Where a robot's cable hose ends, this part closes it against drips and oil and holds the two cables that come out, 14 and 12 mm across, against the tug of the moving arm. The hose is 40 mm outside. Counted from its cut end, the clamp that holds it stops 15 mm back, and a second clamp with a bore of 39.4 mm spans from 3 to 33 mm beyond the end, free to grip whatever is put there. Production runs at 300 robots a year, with one hose end of this kind on each.

One piece has to seal on the hose, seal on both cables and grip them, so it is moulded in nitrile rubber, which withstands oil.

A cuff 12 mm long and 46 mm across goes over the hose. Its bore is 39.4 mm, so it is stretched on, and it ends 3 mm short of the first clamp. A 3 mm shoulder fills the gap up to the second clamp.

The solid head is 41 mm across. The clamp closes it by 1.6 mm and presses the rubber on the cables. It runs to 36 mm, 3 mm past the clamp. The cable holes match the cables' own diameters, with their centres 16 mm apart. That leaves 3 mm of rubber between them and at least 5.5 mm outside. The shape is round with small radii and comes out of a two-part mould.

The model, in CadQuery:

```python
"""Hose bush. The hose's end is z = 0."""

import cadquery as cq

J1_LEADS = {"J1 power": (9, 12, -1), "J1 encoder": (6, -11, 9), "J2 power": (9, -12, -1), "J2 encoder": (6, 11, 9),  # each lead: across, and its x and y; only the two trunks pass through this bush
            "power trunk": (14, 0, -8), "encoder trunk": (12, 0, 8), "earth": (3, -10, -12)}
TRUNKS = [J1_LEADS[f"{kind} trunk"] for kind in ("power", "encoder")]
HOSE = 40
CLAMP_GRIP = 0.6
BUSH_CUFF = (46, 12)
BUSH_SHOULDER = 3
BUSH_HEAD = HOSE + 1
BUSH_LONG = 36


def lead_holes(body, leads, low, high):
    for across, u, v in leads:
        body = body.cut(cq.Workplane("XY", origin=(u, v, low)).circle(across / 2).extrude(high - low))
    return body


(cuff, long), bore, r = BUSH_CUFF, (HOSE - CLAMP_GRIP) / 2, BUSH_HEAD / 2
head = cq.Workplane("XY").circle(r).extrude(BUSH_LONG).faces(">Z").edges().fillet(2)
bush = (
    cq.Workplane("XY", origin=(0, 0, -long))
    .circle(cuff / 2)
    .extrude(long + BUSH_SHOULDER)
    .faces(">Z").edges().fillet(1)
    .union(head)
    .cut(cq.Workplane("XY", origin=(0, 0, -long)).circle(bore).extrude(long))
    .faces("<Z").edges(cq.selectors.RadiusNthSelector(0)).fillet(1)
)
bush = lead_holes(bush, TRUNKS, 0, BUSH_LONG)

result = bush
```
